Please draw the bracket that holds the front wall of a plastic body to a frame tube. The wall leans back 12 degrees from vertical. Origin: where an M6 screw, square to the wall, crosses its inner face. The screw brings 9 mm of thread, and only its head can be reached. The tube's top face is 25 mm below the origin, and reaches from 22 to 47 mm behind it. Up the wall, the glued edge of a lamp housing begins 11 mm above the screw, so stay below that. A hand may push the wall with 150 N at the screw. The place is damp and sees paint mist. There are two per machine and 300 machines a year.

The lean and the level tube ask for an angle bent through 102 degrees: one leg flat against the wall, one foot flat on the tube. It is laser cut from 6.35 mm S235 and bent once. The screw's hole is left out of the flat blank: it ends only 3.6 mm from the bend, well under two thicknesses, and would be pulled out of round. It is drilled 5 mm and tapped M6 after bending. The upper leg is short too, 34.6 mm to the outer sharp corner. With 78 degrees between leg and foot, a 50 mm die needs 25 / sin 39° = 39.7 mm, and the leg's edge would slip into it. A 40 mm die needs 31.8 mm, so the tab is bent over that, with a punch of 9 mm radius.

The thickness comes from the screw. Nobody can hold a nut behind the wall, and 6.35 mm gives an M6 thread just over one diameter of grip. In bending, 150 N at 25 mm over a 25 mm wide leg gives about 22 MPa. The leg ends 9 mm above the screw, 2 mm short of the lamp housing. Below the screw, the 9 mm inside bend radius takes up most of the height. The foot's straight part is 30 mm long and overlaps the tube by about 22 mm for its weld. The thread is masked for coating.

The model, in OpenSCAD:

```openscad
/*
Nose tab.

The origin is the brief's, but the part is drawn square to the wall: y runs up the wall and z along the screw toward its head.
The foot, level in the machine, therefore slopes 12 degrees here.
*/

$fn = 96;
eps = 0.01;

THICK = 4.76;
HEAVY = 6.35;
BEND_R = 9;  // inside radius
TUBE_H = 38.1;
WHEEL_D = 380;
AXLE_Z = WHEEL_D / 2;
AXLE_FLATS = 16;
SEAM_Z = AXLE_Z - AXLE_FLATS / 2 - THICK;
FRAME_TOP = SEAM_Z + TUBE_H;
TAB_W = 25;
TAB_FOOT = 30;
TAB_OVER = 9;  // how far the leg rises past its screw
TAB_CORNER = 5;
SCREW_R = 3;
SHELL_T = 3;
SHELL_LEAN = 12;  // nose
NOSE_BOLT_Z = 241;

height = NOSE_BOLT_Z - SHELL_T * sin(SHELL_LEAN) - FRAME_TOP;
below = (height - (BEND_R + HEAVY) * (1 + sin(SHELL_LEAN))) / cos(SHELL_LEAN);

angle = 90 + SHELL_LEAN;
centre = [-below, -HEAVY - BEND_R];  // of the bend, in y and z
steps = 34;

// A point of the bend, a degrees on from the leg.
function bend(r, a) = centre + r * [-sin(a), cos(a)];

// The bent sheet from the side, in y and z.
module profile() {
    foot = TAB_FOOT * [-cos(angle), -sin(angle)];
    polygon(concat(
        [[TAB_OVER, 0]],
        [for (i = [0:steps]) bend(BEND_R + HEAVY, angle * i / steps)],
        [bend(BEND_R + HEAVY, angle) + foot, bend(BEND_R, angle) + foot],
        [for (i = [0:steps]) bend(BEND_R, angle * (steps - i) / steps)],
        [[TAB_OVER, -HEAVY]]
    ));
}

// Cuts the two corners of a sheet that ends at y = 0, with its upper face at z = 0.
module corners(width, r, t) {
    for (side = [0, 1])
        mirror([side, 0, 0])
            translate([width / 2 - r, -r, -t - eps])
                linear_extrude(t + 2 * eps)
                    difference() {
                        square(r + eps);
                        circle(r);
                    }
}

difference() {
    rotate([90, 0, 90])
        linear_extrude(TAB_W, center = true)
            profile();

    translate([0, 0, -HEAVY - eps])
        cylinder(r = SCREW_R, h = HEAVY + 2 * eps);

    translate([0, TAB_OVER, 0])
        corners(TAB_W, TAB_CORNER, HEAVY);

    translate([0, centre[0], centre[1]])
        rotate([angle - 180, 0, 0])
            translate([0, TAB_FOOT, -BEND_R])
                corners(TAB_W, TAB_CORNER, HEAVY);
}
```
